A blade grip for a toy helicopter closes like a sandwich round a hub and two blade roots, and this is its lower jaw; with two rotors, 400,000 are needed a year. Put x along the grip and z = 0 on its rocking axis. The upper jaw's bosses land at z -0.8 and take 1.2 mm tapping screws, 3.5 mm long, from below at x ±7.5, reaching no higher than z 2; blade roots 1.45 mm thick, with 2.2 mm holes, must swing freely about x ±12.6 between z -0.8 and 0.8, where the upper jaw has matching 2.2 mm holes up to z 2.4. The hub is a 3.8 mm column through the middle, on which the grip rocks 8.4° each way about 1.5 mm trunnions along x; this jaw closes their bearings from below. Each spinning blade pulls outward with 2 N.

The blades need pivots that no screw can tighten, so the pivots are moulded on. Two posts, 2 mm in diameter, rise 2.5 mm from the jaw, pass through the blade roots and enter the upper jaw's holes by 0.9 mm. Even if a post stood alone, 2 N at 0.8 mm would bend it with only 2 MPa. Chamfered tips help the jaws to close.

The rest is a flat plate, 1.2 mm thick, with its face at z -0.8. It lands on the upper jaw's bosses, so the gap for the blades stays 1.6 mm however hard the screws are driven. The same face closes the trunnion bearings with 0.05 mm of room.

A window of 6.2 × 5.7 mm surrounds the hub, and two lands narrow it to 4.7 mm beside the column, which still leaves about 0.1 mm at full rock. The plate widens to 9.6 mm there to make up for the opening. Screw heads sink 0.3 mm. ABS keeps it stiff, and with every feature along z the mould needs no slides.

The part in CadQuery (millimetres):

```python
"""Grip bottom."""

import cadquery as cq

screw_clear = 1.4
screw_well_d = 2.7
fold_r, jaw_r, jaw_t, jaw_gap, grip_block = 12.6, 3.3, 1.2, 1.6, (11.6, 8.8)
grip_window, grip_land, grip_waist_d = (6.2, 5.7), (1.8, 4.7), 9.6
post_d = 2
grip_screw_x = 7.5
grip_screw_sink = 0.3


def jaw_outline(plane):
    x, y = grip_block[0] / 2, grip_block[1] / 2 - 0.15
    return (
        plane.moveTo(-fold_r, jaw_r)
        .lineTo(-x, y)
        .lineTo(x, y)
        .lineTo(fold_r, jaw_r)
        .threePointArc((fold_r + jaw_r, 0), (fold_r, -jaw_r))
        .lineTo(x, -y)
        .lineTo(-x, -y)
        .lineTo(-fold_r, -jaw_r)
        .threePointArc((-fold_r - jaw_r, 0), (-fold_r, jaw_r))
        .close()
    )


def hub_window():
    """The opening for the hub, narrowed by a land on each side of the column."""
    depth = jaw_gap + jaw_t
    lands = (
        cq.Workplane("XY")
        .pushPoints([(0, grip_window[1] / 2), (0, -grip_window[1] / 2)])
        .rect(grip_land[0], grip_window[1] - grip_land[1])
        .extrude(depth, both=True)
    )
    return (
        cq.Workplane("XY")
        .rect(*grip_window)
        .extrude(depth, both=True)
        .edges("|Z")
        .fillet(0.3)
        .cut(lands)
    )


low = -jaw_gap / 2
jaw_top = cq.Workplane("XY", origin=(0, 0, low))
jaw_bottom = cq.Workplane("XY", origin=(0, 0, low - jaw_t))
posts = [(-fold_r, 0), (fold_r, 0)]
screws = [(-grip_screw_x, 0), (grip_screw_x, 0)]

grip = (
    jaw_outline(jaw_top)
    .extrude(-jaw_t)
    .union(jaw_top.rect(*grip_block).extrude(-jaw_t))
    .union(jaw_top.circle(grip_waist_d / 2).extrude(-jaw_t))
    .union(jaw_top.pushPoints(posts).circle(post_d / 2).extrude(jaw_gap + 0.9))
    .faces(">Z")
    .edges()
    .chamfer(0.3)
    .cut(jaw_top.pushPoints(screws).circle(screw_clear / 2).extrude(-jaw_t))
    .cut(jaw_bottom.pushPoints(screws).circle(screw_well_d / 2).extrude(grip_screw_sink))
    .cut(hub_window())
)

result = grip
```
